This shell closes the back of an 85 mm ball-shaped camera head that tilts 75 degrees up on a fixed neck.

Datum: the ball's centre, with the head level.
- Front shell: 2 mm wall, meeting this one in the upright plane through the tilt axis. Its lip has an outer radius of 41.45 and is 1.4 high. Two screw bosses, 29 up and 17 either side, end 10 ahead of the joint.
- Ears: a 5.5 mm square passes through the joint on the tilt axis. A horn's 12.1 mm cup seats 44 out on either side.
- Neck stem: 19 wide, 7.8 deep, its middle 2 behind the axis. It must stop the head at 75 up.
- A sliding shutter runs inside, on a shield 23.4 wide that is fixed to the neck, between radii 37.3 and 40.1 and 13.5 either side of the middle. The head must push its tail; at 75 up that lies 14 degrees behind plumb.
- The outside is in full view.

The back is seen as much as the face, so I keep it a plain polished ball of 2 mm ABS with only two screws. They go in from behind through tubes 7.2 across, which reach 10 mm past the joint to the front bosses. The heads sit deep inside on floors 1.6 thick.

A rebate 1.6 deep takes the front shell's lip and leaves 0.2 at its end, so the outer edges close first. Each ear is half of a 12 mm boss, and the horn's cup ties it to the other half.

The slot for the stem runs up the back. It is 20.5 to 21.3 wide, which clears the stem by at least 0.6 a side. Its end is turned 75 degrees from plumb, so it meets the stem's rear face flat.

Two lugs inside push the shutter. Their faces lie 75 + 14 = 89 degrees behind plumb, outside the slot's width and about 4 above its end. A solid block 2.6 wide and 3.4 high would be 130% of the 2 mm wall even across its thinner side, and would leave a sink mark on the polished back. So each lug is 2.6 wide but only 1.2 high at its root, 60% of the wall. Slot, lugs and tubes all draw fore and aft, so the mould needs no slide.

The part in build123d (millimetres):

```python
"""Rear head shell."""

import math
from build123d import *

WALL, RIB = 2, 1.2
DRAFT = 1
TUBE_DRAFT = 0.8
PIN_DRAFT = 0.6
FIT = 0.1
SCREW_CLEAR = 2.4
HEAD_CLEAR = 4.7
TUBE = 7.2
TUBE_FLOOR = 1.6
LIP_H = 1.4  # lip between two shells
TILT_DOWN = 15
TILT_UP = 75
HEAD_R = 42.5
HEAD_IN = HEAD_R - WALL
HEAD_SCREWS, HEAD_JOINT = ((-17, 29), (17, 29)), -10
EAR_BOSS_D = 12
EAR_BOSS_X = 44
EAR_KEY = 5.5
STEM_W = 19
STEM_D = 7.8
STEM_Y = 2
STEM_CORNER = 3.7
SHIELD_R = 38.3
SHIELD_T = 1.4
SHIELD_W = 23.4
SHUTTER_PLAY, SHUTTER_TRAVEL, SHUTTER_TAIL = 0.4, 53, 67  # degrees that it slides on the shield, and from plumb to its rear end
SHUTTER_IN = SHIELD_R + SHUTTER_PLAY
LIP_R = SHUTTER_IN - SHIELD_T
SHUTTER_W = SHIELD_W + 2 * (SHUTTER_PLAY + SHIELD_T)
SHUTTER_BACK = TILT_UP - SHUTTER_TRAVEL  # how far it slides back in the head
SLOT_PLAY, STOP_PLAY = 0.7, 0.2
FRONT, REAR = -1, 1


def tan(degrees):
    return math.tan(math.radians(degrees))


X = Vector(1, 0, 0)
Y = Vector(0, 1, 0)
ACROSS = Plane.XZ  # sketches in x and z; extrudes toward the front
SIDEWAYS = Plane.YZ  # sketches in y and z; extrudes toward +x


def pin(start, way, d, length, draft=0):
    """A round boss or core pin, d across at its start, widening by the draft."""
    plane = Plane(start, z_dir=way)
    if not draft:
        return Solid.make_cylinder(d / 2, length, plane)
    return Solid.make_cone(d / 2, d / 2 + length * tan(draft), length, plane)


def blade(start, way, across, w, h, length, draft=DRAFT):
    """A rib or window, w along across and h square to it at its start, widening by the draft."""
    plane, grow = Plane(start, x_dir=across, z_dir=way), 2 * length * tan(draft)
    if not draft:
        return Solid.extrude(Face.make_rect(w, h, plane), plane.z_dir * length)
    near, far = Face.make_rect(w, h, plane), Face.make_rect(w + grow, h + grow, plane.offset(length))
    corners = [[f.outer_wire().edges()[k] @ 0 for k in range(4)] for f in (near, far)]
    sides = [Face(Wire.make_polygon([corners[0][k - 1], corners[0][k], corners[1][k], corners[1][k - 1]])) for k in range(4)]
    return Solid(Shell([near, far, *sides])).fix()


def ball(radius):
    """A sphere whose poles lie on the line of sight and whose seam runs below it."""
    return Solid.make_sphere(radius, Plane((0, 0, 0), x_dir=(0, 0, -1), z_dir=(0, 1, 0)))


def screw_tube(x, z, y, length):
    """The tube that comes from the back to meet a boss at y."""
    return pin((x, y, z), Y, TUBE, length, TUBE_DRAFT)


def screw_well(x, z, y):
    """The way for a screw and its head down such a tube."""
    return [pin((x, y + TUBE_FLOOR, z), Y, HEAD_CLEAR, 45, TUBE_DRAFT), pin((x, y - 1, z), Y, SCREW_CLEAR, TUBE_FLOOR + 2)]


def both_hands(*shapes):
    return [*shapes, *(s.mirror(Plane.YZ) for s in shapes)]


def neck_slot(side):
    """The room that the neck's stem sweeps through one shell; its end is the tilt stop."""
    turn = TILT_UP if side == REAR else -TILT_DOWN
    face = STEM_Y + side * (STEM_D / 2 + STOP_PLAY)
    end = [Vector(0, face, -reach).rotate(Axis.X, turn) for reach in (HEAD_R - 8, HEAD_R + 12)]
    corners = [*end, Vector(0, end[1].Y, -HEAD_R - 14), Vector(0, -side * 3, -HEAD_R - 14), Vector(0, -side * 3, end[0].Z)]
    with BuildPart() as slot:
        with BuildSketch(SIDEWAYS):
            Polygon(*[(p.Y, p.Z) for p in corners[::side]], align=None)
        extrude(amount=STEM_W, both=True)
        add(blade((0, side * 60, -30), -side * Y, X, STEM_W + 2 * SLOT_PLAY - 30 * tan(PIN_DRAFT), 80, 64, PIN_DRAFT), mode=Mode.INTERSECT)
        along = (end[1] - end[0]).normalized()
        fillet([e for e in slot.edges() if abs((e % 0.5).dot(along)) > 0.999], STEM_CORNER)
    return slot.part


def radial(angle):
    """The plane through the tilt axis that lies so far ahead of plumb; it faces forward."""
    return Plane((0, 0, 0), x_dir=X, z_dir=(-Y).rotate(Axis.X, -angle))


def ear_keyway():
    return blade((-50, 0, 0), X, Y, EAR_KEY + FIT, EAR_KEY + FIT, 100, 0)


def head_bowl(side):
    """Half of the ball with its ear bosses; the front half carries the lip."""
    middle = HEAD_R - WALL / 2
    with BuildPart() as bowl:
        add(ball(HEAD_R))
        add(pin((-EAR_BOSS_X, 0, 0), X, EAR_BOSS_D, 2 * EAR_BOSS_X))
        chamfer(bowl.edges().filter_by(GeomType.CIRCLE).filter_by(lambda e: abs(abs(e.arc_center.X) - EAR_BOSS_X) < 0.01), 0.4)
        add(ball(HEAD_IN), mode=Mode.SUBTRACT)
        split(bisect_by=ACROSS, keep=Keep.TOP if side == FRONT else Keep.BOTTOM)
        if side == FRONT:
            add(pin((0, 0, 0), Y, 2 * (middle - FIT / 2), LIP_H) - pin((0, 0, 0), Y, 2 * HEAD_IN, LIP_H))
        else:
            add(pin((0, 0, 0), Y, 2 * middle, LIP_H + 0.2), mode=Mode.SUBTRACT)
        add([ear_keyway(), neck_slot(side)], mode=Mode.SUBTRACT)
    return bowl.part


with BuildPart() as shell:
    add(head_bowl(REAR))
    for x, z in HEAD_SCREWS:
        add(screw_tube(x, z, HEAD_JOINT, 45) & ball(HEAD_R - WALL / 2))
        add(screw_well(x, z, HEAD_JOINT), mode=Mode.SUBTRACT)
    # with its draft, the lug is one RIB high at its root, so that the back shows no sink mark
    lug = blade((SHUTTER_W / 2, LIP_R - 2, 0.05), Y, X, 2.6, RIB - 0.1, 8).split(radial(-SHUTTER_TAIL - SHUTTER_BACK), Keep.BOTTOM)
    add(both_hands(lug & ball(HEAD_R - WALL / 2)))  # takes the shutter along as the head looks up

result = shell.part
```
